A robot's steel pedestal has two hand holes through which a fitter reaches the cable plugs. Each needs a removable cover.

- Opening: 110 x 170 mm, corners of 25 mm radius, in a flat wall 6 mm thick.
- Four M5 threads in that wall, on a rectangle of 122 x 182 mm centred on the opening.
- One opening is in a column whose flat face is 156 mm wide and 270 mm high; the other is in a deck that people may step on.
- Chilled warehouse with carton dust and condensation. The cover keeps out dust and fingers; no water seal is asked for.
- Opened only for service, with an ordinary hex key.
- 600 a year, the same piece for both places.

This is a flat plate on four screws, so it is laser cut from 3 mm S235 and powder coated against condensation. No tool is needed, and nothing is bent.

The outline is 140 x 200 mm. That overlaps the opening by 15 mm all round and stays on the column's 156 mm flat. The four holes are 5.5 mm, on the given 122 x 182 mm. Their centres lie 9 mm from both edges, and the corners have a 9 mm radius about the same centres, so each hole has an even 6 mm of metal round it and no sharp corner catches a sleeve.

At 3 mm the plate is stiff enough to be stepped on over a 110 mm gap, and an M5 x 10 screw still has the full 6 mm of wall to hold in.

The model, in OpenSCAD:

```openscad
// Hand hole cover.

$fn = 96;

CLEARANCE_M5 = 5.5;
COVER = [140, 200, 3];
COVER_SCREWS = [122, 182];
CORNER_R = 9;
eps = 0.01;

module four(size) {
    for (x = [-1, 1], y = [-1, 1])
        translate([x * size[0] / 2, y * size[1] / 2])
            children();
}

module cover() {
    difference() {
        linear_extrude(height = COVER[2])
            offset(r = CORNER_R)
                square([COVER[0] - 2 * CORNER_R, COVER[1] - 2 * CORNER_R], center = true);

        four(COVER_SCREWS)
            translate([0, 0, -eps])
                cylinder(d = CLEARANCE_M5, h = COVER[2] + 2 * eps);
    }
}

cover();
```
